- Last gear of a side brush drive in a floor robot; the brush hangs from it, below the gearbox. 100,000 a year.
- Heights are from the floor, in mm, on the gear's own upright axis.
- Driven by a pinion of 10 teeth, module 0.5, 20°, shifted out by 0.4, at a centre distance of 13.5. The pinion's teeth span z 15.6 to 20.1.
- Above z 20.1 a larger wheel on the pinion's shaft comes within 2.2 of the axis.
- Lower bearing: plain 7.2 bore in ABS, z 12 to 14.5, with the case floor at 14.5. Upper bearing: 3.45 bore, z 23.5 to 25.
- Brush hub: hexagonal socket 5.6 across flats, z 8.6 to 11.8, held by one 2.2 tapping screw from below.
- Speed 185 rpm; 0.015 N m running, 0.06 N m when hair stalls it.
- Dusty, and no oil.

Running dry in ABS bores calls for acetal, and moulding lets teeth, both journals and the drive post be one piece.

The ratio of 4.4 gives 44 teeth. They are shifted in by 0.4, which matches the pinion and keeps the 13.5 mm centres. The face is 3.3 mm wide, from z 16 to 19.3, inside the pinion's length. A stall puts 0.06 / 0.011 = 5.5 N on a tooth, about 10 MPa, which acetal carries easily.

The neighbouring wheel decides the upper journal: only 2.2 mm of radius is free, so the stub is about 3.2 mm across and clears it by more than 0.5 mm. The brush hangs below both bearings, whose middles are 11 mm apart, so a side load at the floor puts 13.25 / 11 = 1.2 times itself on the stub, under 2 MPa of bending for each newton, and 24.25 / 11 = 2.2 times on the lower journal, which is 7 mm across. A shoulder of 8.6 mm above it rides on the case floor.

Below, a hexagon 5.5 across flats carries the torque, so the screw only holds the hub on. Its pilot hole runs up to z 17.3. A ring-shaped recess in the top face keeps the disc from being thick.

The part in build123d (millimetres):

```python
"""Brush gear. Output gear with its two journals and the hexagonal post"""

import math
from build123d import *

DRAFT = 0.7  # on walls, ribs and bosses
SMALL_PILOT_D = 1.75
LEAD_IN = 0.3  # chamfer at bores and spigots
MODULE, SHIFT, BACKLASH = 0.5, 0.4, 0.05  # pinions are shifted out, the wheels of 44 teeth in
BRUSH_TEETH = 44
END_PLAY = 0.2
CASE_FLOOR = 1.5
BOX_Z = 13
BOX_TOP = 25
BRUSH_GEAR_Z = 16
BRUSH_GEAR_W = 3.3
SPIGOT_Z = 12
POST_JOURNAL_D = 7
STUB_D = 3.2
HEX_AF = 5.5
HEX_Z = 8.6


def lean(height, angle=DRAFT):
    return abs(height) * math.tan(math.radians(angle))


def polar(r, angle):
    return r * math.cos(math.radians(angle)), r * math.sin(math.radians(angle))


def outline(points, r=0.0):
    with BuildSketch() as sketch:
        Polygon(*points, align=None)
        if r:
            fillet(sketch.vertices(), r)
    return sketch.sketch


def drafted(sketch, z0, z1, mode=Mode.ADD, draft=DRAFT, r=0.0):
    """Extrudes a sketch that lies at z0 to z1, narrowing on the way; r rounds its far end."""
    solid = extrude(sketch, abs(z1 - z0), taper=draft, mode=Mode.PRIVATE)
    if r:
        solid = solid.fillet(r, solid.faces().sort_by(Axis.Z)[-1].edges())
    add((solid if z1 > z0 else solid.mirror(Plane.XY)).moved(Pos(0, 0, z0)), mode=mode)


def straight(sketch, z0, z1, mode=Mode.ADD):
    drafted(sketch, z0, z1, mode, draft=0)


def pegs(places, d, z0, z1, mode=Mode.ADD, draft=DRAFT):
    """Round bosses or cored holes, d across at z0 and narrowing toward z1."""
    radii = (d / 2, d / 2 - lean(z1 - z0, draft))[::1 if z1 > z0 else -1]
    with Locations(*[(x, y, (z0 + z1) / 2) for x, y in places]):
        Cone(*radii, abs(z1 - z0), mode=mode) if draft else Cylinder(d / 2, abs(z1 - z0), mode=mode)


def pilots(places, d, z0, z1):
    """Cored holes for tapping screws, with a lead-in at their mouth z0."""
    pegs(places, d, z0, z1, Mode.SUBTRACT, draft=0.55)
    pegs(places, d + 2 * LEAD_IN, z0, z0 + math.copysign(LEAD_IN + 0.1, z1 - z0), Mode.SUBTRACT, draft=45)


def turned(points, mode=Mode.ADD):
    """Revolves a profile of (radius, z) points about z."""
    revolve(Plane.XZ * outline(points), Axis.Z, mode=mode)


CENTRE = [(0, 0)]


def gear_outline(teeth, shift):
    """Involute teeth, one of them on +x. Shifted pinions have their tips cut back."""
    pitch, pressure = MODULE * teeth / 2, math.radians(20)
    base, root, tip = pitch * math.cos(pressure), pitch - MODULE * (1.25 - shift), pitch + MODULE * (shift + (0.9 if shift > 0 else 1))
    thickness = MODULE * (math.pi / 2 + 2 * shift * math.tan(pressure)) - BACKLASH
    involute = lambda angle: math.tan(angle) - angle
    half = lambda r: math.degrees(thickness / (2 * pitch) + involute(pressure) - involute(math.acos(min(base / r, 1))))
    foot = base if base - root > 0.2 else root
    with BuildSketch() as sketch:
        with BuildLine():
            for k in range(teeth):
                at = 360 * k / teeth
                for way in (-1, 1):
                    ThreePointArc(*[polar(r, at + way * half(r)) for r in (foot, (foot + tip) / 2, tip)])
                    if foot > root:
                        Line(polar(root, at + way * half(root)), polar(foot, at + way * half(foot)))
                CenterArc((0, 0), tip, at - half(tip), 2 * half(tip))
                CenterArc((0, 0), root, at + half(root), 360 / teeth - 2 * half(root))
        make_face()
    return sketch.sketch


def hexagon(across_flats):
    with BuildSketch() as sketch:
        RegularPolygon(across_flats / 2, 6, major_radius=False)
    return sketch.sketch


top, shoulder = BRUSH_GEAR_Z + BRUSH_GEAR_W, BOX_Z + CASE_FLOOR + 0.05
with BuildPart() as gear:
    straight(gear_outline(BRUSH_TEETH, -SHIFT), BRUSH_GEAR_Z, top)
    turned([(2.2, top), (2.6, top - 1.6), (8.5, top - 1.6), (8.8, top)], Mode.SUBTRACT)
    pegs(CENTRE, STUB_D + 0.1, top, BOX_TOP)
    pegs(CENTRE, POST_JOURNAL_D + 1.6, BRUSH_GEAR_Z, shoulder)
    pegs(CENTRE, POST_JOURNAL_D, shoulder, SPIGOT_Z - END_PLAY)
    drafted(hexagon(HEX_AF), SPIGOT_Z - END_PLAY, HEX_Z)
    pilots(CENTRE, SMALL_PILOT_D, HEX_Z, top - 2)

result = gear.part
```
